- Turning cover of a drone motor: joins propeller, shaft and magnet ring. Depths are from the propeller face.
- Propeller: four M3 on each of 12, 18 and 22 mm circles, the 18 mm set turned 45 degrees.
- Shaft: 6.03 mm h6 seat, with a collar 8 mm across and 1 mm thick that ends flush with the face. An 8 mm shim bears on the hub at 6.6 mm.
- Steel ring: 72 mm outside, end face at 7.5 mm. It has a 70.4 mm bore down to 9.1 mm, then 68.8 mm.
- 28 evenly spaced magnets in the ring, 5.2 mm wide, 2 mm thick, starting at 9 mm; they need spacing.
- Fixed core inside the magnets, 64 mm across, reaches up to 9 mm. Its coils reach up to 6.8 mm, and need air.
- 106 N pull, 2.9 N m, 6,300 rpm; dust and rain.
- Make 1,500 a year.

Six spokes carry the torque and leave windows for the coils' air. At 2.9 N m each takes 2.9/(6 x 0.0344) = 14 N at its tip, under 25 MPa at the narrowest section, so 6061-T6 has plenty in hand. They taper from 5.1 to 3.9 mm, and the top falls 3 mm toward the rim to save weight.

The part is turned from bar, with shaft bore and ring step in one chucking so that the magnets run true; windows, tabs and holes are milled. The middle is 5 mm thick for the propeller threads. An 8 mm boss carries the 6 mm H7 bore down to the shim.

The step is 70.48 mm, a 0.08 mm press in the steel ring, and heat tightens it because aluminium grows more. Below it, 28 tabs about 2 mm wide reach 2.5 mm between the magnets and set their spacing. Black anodising protects the surface.

The part in CadQuery (millimetres):

```python
"""Bell. Heights (_Z) run along the shaft from the motor's mounting face; the propeller face is at z = 29."""

from math import asin, atan2, cos, degrees, hypot, radians, sin
import cadquery as cq

MOTOR_D = 72
BODY_H = 29
M3 = 3
LEAD_IN = 0.3
STATOR_D = 64
STACK_H = 12  # height of the fixed core and of the magnets
STACK_Z = 8
STACK_TOP_Z = STACK_Z + STACK_H
BEARING_W = 5
UPPER_BEARING_Z = 17
WAVE_FITTED_H = 0.2
WAVE_Z = UPPER_BEARING_Z + BEARING_W
SHIM_T = 0.2  # picked from 0.05 to 0.4 in steps of 0.05, to give the wave washer its fitted height
SHIM_Z = WAVE_Z + WAVE_FITTED_H
POLES = 28
AIR_GAP = 0.4
MAGNET_W, MAGNET_T = 5.2, 2
MAGNET_R = STATOR_D / 2 + AIR_GAP
RING_BORE_R = MAGNET_R + MAGNET_T
STEP_D, STEP_H = 70.4, 1.5
STEP_PRESS = 0.08
SEAM_Z = STACK_TOP_Z + STEP_H
FACE_D = 30
RIM_TOP_Z = BODY_H - 3
RIM_CHAMFER = 0.4
SPOKES = 6
SPOKE_ROOT_W, SPOKE_TIP_W = 5.1, 3.9
HUB_R = 14
WINDOW_CORNER = 2.6
WINDOW_CHAMFER = 0.1
SPOKE_FOOT_Z = 24
BOSS_D = 8
BOSS_Z = SHIM_Z + SHIM_T
TAB_R = 32.6
TAB_Z, TAB_TOP_Z = 17.5, 22
TAB_PLAY = 0.05
NOTCH_W = MAGNET_W + 0.1
NOTCH_CORNER = 0.8  # the cutter's corner
PROP_CIRCLES = [(12, 0), (18, 45), (22, 0)]  # diameter and first angle of four M3 each
COLLAR_D = 8
COLLAR_H = 1
COLLAR_PLAY = 0.1
COLLAR_Z = BODY_H - COLLAR_H
HUB_BORE = 6


def polar(r, angle):
    return r * cos(radians(angle)), r * sin(radians(angle))


def cone_z(r):
    """Height of the bell's top at radius r."""
    return BODY_H - (BODY_H - RIM_TOP_Z) * max(r - FACE_D / 2, 0) / ((MOTOR_D - FACE_D) / 2)


def window_sketch():
    """The window between the spoke on +x and the next one."""
    pitch = 360 / SPOKES
    root, tip = degrees(asin(SPOKE_ROOT_W / 2 / HUB_R)), degrees(asin(SPOKE_TIP_W / 2 / RING_BORE_R))
    return (
        cq.Sketch()
        .segment(polar(HUB_R, root), polar(RING_BORE_R, tip))
        .arc(polar(RING_BORE_R, tip), polar(RING_BORE_R, pitch / 2), polar(RING_BORE_R, pitch - tip))
        .segment(polar(RING_BORE_R, pitch - tip), polar(HUB_R, pitch - root))
        .arc(polar(HUB_R, pitch - root), polar(HUB_R, pitch / 2), polar(HUB_R, root))
        .assemble()
        .vertices()
        .fillet(WINDOW_CORNER)
    )


def notch_sketch():
    """The gap between two tabs above a magnet, on +x."""
    inner, half = TAB_R - MAGNET_T, degrees(asin(NOTCH_W / 2 / RING_BORE_R))
    low, high = polar(RING_BORE_R, -half), polar(RING_BORE_R, half)
    return (
        cq.Sketch()
        .segment((inner, -NOTCH_W / 2), low)
        .arc(low, (RING_BORE_R, 0), high)
        .segment(high, (inner, NOTCH_W / 2))
        .segment((inner, NOTCH_W / 2), (inner, -NOTCH_W / 2))
        .assemble()
        .vertices(">X")
        .fillet(NOTCH_CORNER)
    )


def around(tool, count):
    """Copies of a tool, evenly turned about the shaft."""
    return cq.Workplane("XY").polarArray(0, 0, 360, count).eachpoint(lambda loc: tool.val().moved(loc))


def is_window_rim(edge):
    """Whether an edge is part of a window's outline on the bell's top."""
    mid = edge.positionAt(0.5)
    r = hypot(mid.x, mid.y)
    return (
        edge.BoundingBox().zmin > RIM_TOP_Z
        and HUB_R - 1e-3 < r < RING_BORE_R + 1e-3
        and abs(r - FACE_D / 2) > 1e-3
        and abs(mid.y) > 1e-3  # the cone's seam runs along the spoke on +x
    )


def edge_angle(edge):
    mid = edge.positionAt(0.5)
    return atan2(mid.y, mid.x)


rim, step, tab = MOTOR_D / 2, (STEP_D + STEP_PRESS) / 2, RING_BORE_R - TAB_PLAY
bore, recess = HUB_BORE / 2, (COLLAR_D + COLLAR_PLAY) / 2
bell = (
    cq.Workplane("XZ")
    .polyline([
        (bore, BOSS_Z), (BOSS_D / 2, BOSS_Z), (BOSS_D / 2, SPOKE_FOOT_Z), (TAB_R, SPOKE_FOOT_Z),
        (TAB_R, TAB_Z), (tab - LEAD_IN, TAB_Z), (tab, TAB_Z + LEAD_IN), (tab, STACK_TOP_Z),
        (step - LEAD_IN, STACK_TOP_Z), (step, STACK_TOP_Z + LEAD_IN), (step, SEAM_Z), (rim, SEAM_Z),
        (rim, RIM_TOP_Z - RIM_CHAMFER), (rim - RIM_CHAMFER, cone_z(rim - RIM_CHAMFER)), (FACE_D / 2, BODY_H),
        (recess, BODY_H), (recess, COLLAR_Z), (bore + LEAD_IN, COLLAR_Z), (bore, COLLAR_Z - LEAD_IN),
    ])
    .close()
    .revolve(360, (0, 0), (0, 1))
)

# Windows between the spokes, down to the tabs
window = cq.Workplane("XY", origin=(0, 0, TAB_TOP_Z)).placeSketch(window_sketch()).extrude(BODY_H - TAB_TOP_Z)
bell = bell.cut(around(window, SPOKES))
bell = bell.edges().filter(is_window_rim).sort(edge_angle).chamfer(WINDOW_CHAMFER)

# Tabs that space the magnets
gaps = (
    cq.Workplane("XY", origin=(0, 0, TAB_Z))
    .polarArray(TAB_R, 0, 360, POLES)
    .rect(2 * MAGNET_T, NOTCH_W)
    .extrude(STACK_TOP_Z - TAB_Z)
)
bell = bell.cut(gaps)
notch = cq.Workplane("XY", origin=(0, 0, STACK_TOP_Z)).placeSketch(notch_sketch()).extrude(TAB_TOP_Z - STACK_TOP_Z)
bell = bell.cut(around(notch, POLES))

# Propeller face: 4 x M3 on each of 12, 18 and 22 mm
face = cq.Workplane("XY", origin=(0, 0, BODY_H))
for pcd, first in PROP_CIRCLES:
    bell = bell.copyWorkplane(face).polarArray(pcd / 2, first, 360, 4).hole(M3)

result = bell
```
